- Job: hold a small laser scanner level in the nose of an indoor wheeled robot, so that it looks out through a slot in the cover.
- Datum: the top of the steel base plate, on the scanner's upright axis.
- Scanner: 56 x 56 mm foot, 170 g, seated 37 mm above the datum. Four M3 threads, 6 deep, on a 43 mm square open downward.
- Base plate: four M5 threads at 50 mm to each side, 14 mm ahead and behind.
- Room: 75 mm to each side, where air inlets begin; 37 mm behind, where a relay stands; 45 mm ahead.
- Loads: the scanner's weight and starts and stops at 1.2 m/s². A tilt matters more, as it shifts the beam far away.
- Dry, inside the covers. 400 a year.

The load is under 2 N, so levelness and easy screwing decide the shape. I fold one strip of 2 mm aluminium into a hat: a flat top 37 mm up, two legs and two feet. It is laser-cut, bent and tumbled; indoors it needs no coating.

The strip is 56 mm wide, like the scanner's foot. The legs stand 66 mm apart inside, which leaves the 43 mm screw square clear of the bends and open from below. A height error of 0.2 mm between the legs tilts the beam by 15 mm at 5 m, which navigation can bear.

The feet reach 59 mm out and stay clear of the air inlets. Their 5.5 mm holes lie 15 mm outside the legs, so the M5 heads sit on flat metal. The top has 3.4 mm holes. The scanner is screwed on first, from below, and the stand then goes down as one unit.

The model, in CadQuery:

```python
"""Lidar stand."""

import cadquery as cq

LIDAR_Y = -219
BASE_Z = 97
LIDAR_Z = 134
LIDAR_BODY = 56
LIDAR_PITCH = 43
STAND_T = 2
STAND_SCREWS = [(sx * 50, LIDAR_Y + sy * 14) for sx in (-1, 1) for sy in (-1, 1)]

side, top, end = 33, LIDAR_Z - BASE_Z - STAND_T, STAND_SCREWS[-1][0] + 9
inner = [(side + STAND_T, STAND_T), (side, top)]
outer = [(side, 0), (side + STAND_T, top + STAND_T)]


def bends(body, corners):
    """The edges across the strip at those corners, on both sides of the stand."""
    return body.edges("|Y").filter(
        lambda e: any(abs(abs(e.Center().x) - x) < 0.01 and abs(e.Center().z - z) < 0.01 for x, z in corners)
    )


part = (
    cq.Workplane("XZ")
    .polyline([
        (-end, 0), (-side, 0), (-side, top), (side, top), (side, 0), (end, 0),
        (end, STAND_T), (side + STAND_T, STAND_T), (side + STAND_T, top + STAND_T),
        (-side - STAND_T, top + STAND_T), (-side - STAND_T, STAND_T), (-end, STAND_T),
    ])
    .close()
    .extrude(LIDAR_BODY / 2, both=True)
)
part = bends(part, inner).fillet(STAND_T)
part = bends(part, outer).fillet(2 * STAND_T)

result = (
    part.faces(">Z").workplane(origin=(0, 0, 0))
    .pushPoints([(x, y - LIDAR_Y) for x, y in STAND_SCREWS])
    .hole(5.5)
    .faces(">Z").workplane(origin=(0, 0, 0))
    .rarray(LIDAR_PITCH, LIDAR_PITCH, 2, 2)
    .hole(3.4)
)
```
